Driven by a motor's 6.7 mm hexagon coupling, 15 mm long and tapped M3, this half of a mecanum wheel passes 1.9 N m to nine rollers and keeps their 2.5 mm pins standing during assembly. Measured from the joint plane towards the motor (room: 20 mm, 39.5 mm radius), the pins cross it at 32.4 mm radius, every 40° from 0°, rise at 45°, clockwise seen from the motor, and end 20.75 mm along; the rollers, 15.2 mm across, narrowing to 9.8 mm, reach 17.7 mm and need 0.3 mm free. The other half butts at 21.7 to 23.2 mm radius and has five 4.8 mm sockets, 4.3 mm deep (19.5 mm radius, every 72° from 36°), whose 2 mm tapping screws reach 2.2 mm past the joint, and a 3.75 mm hole (10 mm radius, 0°), with ribs at the other four 72° steps that stop 1.2 mm short of the joint; a pin brings 100 N sideways, its roller 90 N lengthwise; 50,000 yearly, indoors.

The socket decides the middle of this ABS moulding. It needs draft, so it opens from 6.75 mm at the bottom to 7.01 mm at the mouth, and the coupling drives mostly near the bottom. A 13 mm sleeve leaves 2.6 mm over the hexagon's corners there, and ribs running down to the joint carry the torque to the drum. The sleeve also stands 5 mm out of the recessed floor, to reach the full 15 mm.

The pin seats open along the draw, so the mould needs no slides. Each holds its pin 0.1 mm tight between the inner flank, which bears the weight, and a small crush rib. The rib yields instead of the ear.

Five spigots, 4.6 mm across and 4.2 mm tall, centre the other half and hold the screws' 1.6 mm pilot holes. A 3.4 mm stud, 6 mm tall, enters first and allows one position only.

CAD program (build123d, mm):

```python
"""Rear hub. Built face up like the front half, and turned over in the wheel."""

from functools import cache
from math import cos, hypot, radians, sin, tan
from build123d import *

WHEEL_D, WIDTH = 80, 36
ROLLERS, SLANT = 9, 45
HALF = WIDTH / 2
TREAD_D = 15.2
CORE_L = 35.4
AXLE_D, AXLE_L, AXLE_CHAMFER = 2.5, 41.5, 0.25
END_PLAY = 0.6
SEAT_PINCH = 0.1
SEAT_PLAY = 0.1
CRUSH_R, CRUSH_DEPTH = 0.3, 1.6  # the rib that pinches the axle in the rear seat, and how far in it crosses the axle
SEAT_GRIP, SEAT_FLARE = 1, 10  # the seat's flanks are parallel so far past the axle's centre; then they and the end wall open as a funnel
FIT = 0.1  # moulding tolerance
PITCH_R = (WHEEL_D - TREAD_D) / 2
RIM_R, RIM_T = 34.3, 2.5  # radius to the rim's nine flats
EAR_R, EAR_T, EAR_INSET = 4.3, 4.2, 0.8  # the nose is set in from the axle, to clear the floor by 1 mm
EAR_UPPER, EAR_LOWER, EAR_FLANK = 25, 80, 14  # angles at which the flanks leave the round nose, and their length
VALLEY_START, VALLEY_OPEN, VALLEY_SLOPE = 16.5, 58, 35
EDGE_R, INNER_EDGE_R, RIDGE_R, VALLEY_R, EAR_BLEND = 1.5, 0.6, 1.8, 1, 2
CORED_R = 29.5  # inside this radius the ears are thinned to the rim's wall
GUSSET_TURN, GUSSET_T, GUSSET_R, GUSSET_SLOPE = 30.5, 2.2, 33.5, 42  # props each ear on the drum, between the rollers
TOE_Z, TOE_R = 9.3, 5  # the gusset's edge curves level and runs out into the ear
RIM_LOW = 8  # no part of the rim comes nearer to the joint
RELIEF_R, RELIEF_L, RELIEF_TAPER = 5.7, 5, 26  # hollow that clears the roller's end
EAR_IN = (CORE_L + END_PLAY) / 2
EAR_OUT = EAR_IN + EAR_T
RECESS_D, RECESS_DEPTH, RECESS_FILLET, RECESS_DRAFT = 44.8, 6, 0.4, 5
MOUTH_D, MOUTH_DEPTH, MOUTH_EDGE, MOUTH_BLEND = 49.4, 2.2, 0.8, 2
WALL, DRAFT, DRUM_DRAFT, ROOT_R, LEAD_IN = 1.8, 0.6, 1, 0.5, 0.4
DRUM_R, DRUM_T, DRUM_H, DISH_R = 23.2, 1.5, 7, 25.2  # the drum, which flares to DISH_R under the rim
HEX_AF, HEX_TURN = 7, -12  # the other half's hexagon, at its mouth
SOCKET_AF, SOCKET_DRAFT, HEX_L = 6.75, 0.5, 15  # the rear socket, at its bottom: a push fit on the usual 6.7 mm hexagon motor coupling
WEB_T, WEB_HOLE_D = 2, 3.4  # the coupling's M3 screw clamps both halves' webs on its end
RIB_T = 1.2
REAR_SLEEVE_D, REAR_TIE_T = 13, 4.4  # the rear sleeve takes the coupling's torque; its tie and ribs run on to the joint
INDEX_D, INDEX_R = 4, 10
INDEX_BOSS_D, STUD_D, STUD_H = 6.4, 3.4, 6  # the rear half's stud finds the index hole in one position and meets a rib in the other four
SPIGOT_D, SPIGOT_H = 4.6, 4.2  # the rear screw bosses enter the front ones before the axles reach their seats
FLOOR_Z = HALF - RECESS_DEPTH
UNDER_Z = FLOOR_Z - WALL
SCREWS, SCREW_R, SCREW_TURN, COUNTERBORE_D = 5, 19.5, 36, 4.8
BOSS_D = 7.2
CLEAR_D = 2.3
PILOT_D = 1.6
PILOT_L = 2.5
UP = (Align.CENTER, Align.CENTER, Align.MIN)
DOWN = (Align.CENTER, Align.CENTER, Align.MAX)
ROLLER = Pos(PITCH_R, 0, 0) * Rot(SLANT, 0, 0)  # middle of the first roller, z along its axle
ROLLER_PLACES = [turn * ROLLER for turn in PolarLocations(0, ROLLERS)]
SCREW_PLACES = PolarLocations(SCREW_R, SCREWS, SCREW_TURN).locations
INDEX_PLACE = Pos(INDEX_R, 0)
SLOPE = tan(radians(DRAFT))
RIDGE_Y = (HALF * cos(radians(SLANT)) - EAR_OUT) / sin(radians(SLANT))
FLANK = Plane(Pos(VALLEY_START, RIDGE_Y, HALF) * Rot(0, 0, -VALLEY_OPEN) * Rot(-VALLEY_SLOPE, 0, 0))


def outside(radius):
    """Picks the edges beyond a radius."""
    return lambda edge: hypot((edge @ 0.5).X, (edge @ 0.5).Y) > radius


def facets(top, ear, drop, mouth_r, radius=WHEEL_D / 2 + WALL):
    """A ring with nine valleys: one side of each is square to an axle, the other slopes over the next roller."""
    with BuildPart() as valley:
        with Locations(ROLLER * Pos(0, 0, ear)):
            Box(WHEEL_D, WHEEL_D, HALF, align=UP)
        split(bisect_by=FLANK.offset(-drop))
        ear_side = valley.faces().filter_by(Plane(ROLLER)).sort_by(Axis.Z)[0]
        fillet(ear_side.edges() & valley.faces().filter_by(FLANK).edges(), VALLEY_R)
    with BuildPart() as ring:
        Cylinder(radius, top, align=UP)
        Cone(mouth_r - top, mouth_r, top, align=UP, mode=Mode.SUBTRACT)
        with PolarLocations(0, ROLLERS):
            add(valley.part, mode=Mode.SUBTRACT)
        fillet(ring.edges().filter_by(GeomType.LINE).group_by(Axis.Z)[-1], RIDGE_R)
    return ring.part


def relief():
    """Room under the rim for the ends of the rollers."""
    with BuildPart() as room:
        with Locations([place * Pos(0, 0, EAR_IN) for place in ROLLER_PLACES]):
            Cone(RELIEF_R + RELIEF_L * tan(radians(RELIEF_TAPER)), RELIEF_R, RELIEF_L, align=DOWN)
    return room.part


def wedge(radius, start, sweep, flank):
    """A round nose between two straight flanks."""
    with BuildSketch() as outline:
        with BuildLine():
            nose = CenterArc((0, 0), radius, start, sweep)
            Polyline(nose @ 1, nose @ 1 + (nose % 1) * flank, nose @ 0 - (nose % 0) * flank, nose @ 0)
        make_face()
    return outline.sketch


@cache
def rim():
    """The faceted rim with its nine ears."""
    with BuildPart() as ear:
        with BuildSketch(Plane(ROLLER * Pos(-EAR_INSET, 0))):
            add(wedge(EAR_R, -EAR_LOWER, EAR_LOWER + EAR_UPPER, EAR_FLANK))
        extrude(amount=WIDTH)
    with BuildPart() as plate:
        # Outline: nine flats, with an ear blended in at each corner
        with BuildSketch(Plane.XY.offset(RIM_LOW)):
            RegularPolygon(RIM_R, ROLLERS, major_radius=False, rotation=180 / ROLLERS)
        extrude(amount=HALF)
        with PolarLocations(0, ROLLERS):
            add(ear.part)
        split(bisect_by=Plane.XY.offset(RIM_LOW))
        split(bisect_by=Plane.XY.offset(HALF + FIT), keep=Keep.BOTTOM)
        corners = plate.edges() - plate.edges().filter_by(Plane.XY) - plate.faces().filter_by(GeomType.CYLINDER).edges()
        fillet(corners, EAR_BLEND)
        Cylinder(RECESS_D / 2, WIDTH, align=UP, mode=Mode.SUBTRACT)
        # Outer face
        add(facets(HALF, EAR_OUT, 0, MOUTH_D / 2), mode=Mode.INTERSECT)
        fillet(plate.edges(Select.NEW).filter_by(outside(CORED_R)), EDGE_R)
        mouth = plate.faces().filter_by(GeomType.CONE)
        fillet(mouth.edges().filter_by(outside(DRUM_R)), MOUTH_EDGE)
        # Inner face: one wall below the outer, and thicker at the ears
        add(facets(HALF - RIM_T, EAR_IN, RIM_T, RECESS_D / 2 - FIT), mode=Mode.SUBTRACT)
        fillet(plate.edges(Select.NEW).filter_by(outside(CORED_R)), INNER_EDGE_R)
        add(facets(HALF - RIM_T, EAR_OUT - RIM_T, RIM_T, DRUM_R, CORED_R), mode=Mode.SUBTRACT)
        add(relief(), mode=Mode.SUBTRACT)
    return plate.part


def hub_half(sleeve_d, tie_t, rib_h):
    """What both halves share; the joint lies at z = 0 and the outer face looks up."""
    lean, drum_slope = UNDER_Z * SLOPE, tan(radians(DRUM_DRAFT))
    dish_top = HALF - MOUTH_DEPTH - FIT
    drum_mid = DRUM_R - DRUM_T / 2
    knee = (DRUM_R - DRUM_T + TOE_Z * tan(radians(GUSSET_SLOPE)), TOE_Z)
    with BuildPart() as gusset:
        with BuildSketch(Plane(Pos(0, 0, dish_top) * Rot(180, 0, 0))):
            with PolarLocations((drum_mid + GUSSET_R) / 2, 1, GUSSET_TURN):
                Rectangle(GUSSET_R - drum_mid, GUSSET_T)
        extrude(amount=dish_top, taper=DRAFT)
        with BuildSketch(Plane.XZ) as edge:
            Polygon((0, 0), (DRUM_R - DRUM_T, 0), knee, (RIM_R, TOE_Z), (RIM_R, HALF), (0, HALF), align=None)
            fillet(edge.vertices().sort_by_distance(knee)[0], TOE_R)
        revolve(axis=Axis.Z, mode=Mode.INTERSECT)
        split(bisect_by=Plane(ROLLER).offset(EAR_OUT - WALL), keep=Keep.BOTTOM)
    with BuildPart() as hub:
        # Drum and floor
        with BuildSketch(Plane.XZ):
            Polygon((DRUM_R - DRUM_T, 0), (DRUM_R, 0), (DRUM_R + DRUM_H * drum_slope, DRUM_H), (DISH_R, dish_top),
                    (0, dish_top), (0, UNDER_Z), (DRUM_R - DRUM_T - UNDER_Z * drum_slope, UNDER_Z), align=None)
        revolve(axis=Axis.Z)
        # Sleeve, bosses and ribs
        for places, d in (([Pos()], sleeve_d), ([INDEX_PLACE], INDEX_BOSS_D), (SCREW_PLACES, BOSS_D)):
            with Locations(places):
                Cone(d / 2, d / 2 + lean, UNDER_Z, align=UP)
        with BuildSketch(Plane(Pos(0, 0, UNDER_Z) * Rot(180, 0, 0))):
            with PolarLocations(drum_mid / 2, SCREWS):
                Rectangle(drum_mid, RIB_T)
            Rectangle(INDEX_R, tie_t, align=(Align.MIN, Align.CENTER))
        extrude(amount=rib_h, taper=DRAFT)
        fillet(hub.edges().filter_by(Plane.XY).filter_by_position(Axis.Z, UNDER_Z - FIT, UNDER_Z + FIT), ROOT_R)
        add(rim())
        with PolarLocations(0, ROLLERS):
            add(gusset.part)
        # Recess
        with BuildSketch(Plane.XZ) as recess:
            Polygon((0, FLOOR_Z), (RECESS_D / 2, FLOOR_Z), (RECESS_D / 2 + RECESS_DEPTH * tan(radians(RECESS_DRAFT)), HALF), (0, HALF), align=None)
            fillet(recess.vertices().group_by(Axis.Y)[0].sort_by(Axis.X)[-1], RECESS_FILLET)
        revolve(axis=Axis.Z, mode=Mode.SUBTRACT)
        fillet(hub.edges(Select.NEW).group_by(Axis.Z)[-1], MOUTH_BLEND)
        Cylinder(WEB_HOLE_D / 2, FLOOR_Z, align=UP, mode=Mode.SUBTRACT)
    return hub.part


def seats(bottom, crush=0):
    """A blind axle seat in each ear. It opens along the wheel's axis, so it needs no slide; its end wall stops the axle's flat end"""
    width, middle = AXLE_D + SEAT_PLAY, ROLLER * Pos(crush / 2, 0)
    with BuildPart() as seat:
        with BuildSketch(Plane(middle).offset(EAR_IN)):
            Circle(width / 2)
            Rectangle(width, SEAT_GRIP, align=(Align.CENTER, Align.MAX))
            with Locations((0, -SEAT_GRIP)):
                Trapezoid(width + 2 * EAR_R * tan(radians(SEAT_FLARE)), EAR_R, 90 - SEAT_FLARE, align=(Align.CENTER, Align.MAX))
        extrude(amount=bottom - EAR_IN)
        split(bisect_by=Plane(ROLLER * Pos(0, AXLE_CHAMFER - AXLE_D / 2, bottom) * Rot(-90 - SLANT - SEAT_FLARE, 0, 0)))
        if crush:
            # A crush rib along the draw, on the outer flank, presses the axle on the flank that bears the load
            with Locations((middle * Pos(width / 2 - crush + CRUSH_R, 0, EAR_IN + CRUSH_DEPTH)).position):
                Cylinder(CRUSH_R, HALF, mode=Mode.SUBTRACT)
    return [turn * seat.part for turn in PolarLocations(0, ROLLERS)]


def cored(places, d, level):
    """Drafted holes from the floor of the recess down to a level."""
    depth = FLOOR_Z - level
    with BuildPart() as holes:
        with Locations([place * Pos(0, 0, level) for place in places]):
            Cone(d / 2 - depth * SLOPE, d / 2, depth, align=UP)
    return holes.part


pilot, nose = SPIGOT_H + PILOT_L, WEB_T + HEX_L
with BuildPart() as hub:
    add(hub_half(REAR_SLEEVE_D, REAR_TIE_T, UNDER_Z))
    add(seats(AXLE_L / 2, crush=SEAT_PLAY + SEAT_PINCH), mode=Mode.SUBTRACT)
    # The sleeve runs on into the recess, to give the coupling a long socket
    with Locations((0, 0, FLOOR_Z)):
        Cone(REAR_SLEEVE_D / 2, REAR_SLEEVE_D / 2 - (nose - FLOOR_Z) * SLOPE, nose - FLOOR_Z, align=UP)
    fillet(hub.edges(Select.LAST).filter_by(GeomType.CIRCLE).filter_by(outside(HEX_AF / 2)), ROOT_R)
    with BuildSketch(Plane.XY.offset(nose)):
        RegularPolygon(SOCKET_AF / 2 + HEX_L * tan(radians(SOCKET_DRAFT)), 6, major_radius=False, rotation=-HEX_TURN)
    extrude(amount=-HEX_L, taper=SOCKET_DRAFT, mode=Mode.SUBTRACT)
    chamfer(hub.edges(Select.LAST).group_by(Axis.Z)[-1], LEAD_IN)
    # Index stud, spigots and pilot holes, with their bosses cored from outside
    add(cored([INDEX_PLACE], INDEX_D, WALL), mode=Mode.SUBTRACT)
    add(cored(SCREW_PLACES, COUNTERBORE_D, PILOT_L), mode=Mode.SUBTRACT)
    for places, d, height in (([INDEX_PLACE], STUD_D, STUD_H), (SCREW_PLACES, SPIGOT_D, SPIGOT_H)):
        with Locations(places):
            Cone(d / 2 - height * SLOPE, d / 2, height, align=DOWN)
        chamfer(hub.edges(Select.LAST).group_by(Axis.Z)[0], LEAD_IN)
    with Locations([place * Pos(0, 0, -SPIGOT_H) for place in SCREW_PLACES]):
        Cone(PILOT_D / 2, PILOT_D / 2 - pilot * SLOPE, pilot, align=UP, mode=Mode.SUBTRACT)
        Cone(CLEAR_D / 2, PILOT_D / 2, (CLEAR_D - PILOT_D) / 2, align=UP, mode=Mode.SUBTRACT)

result = hub.part
```
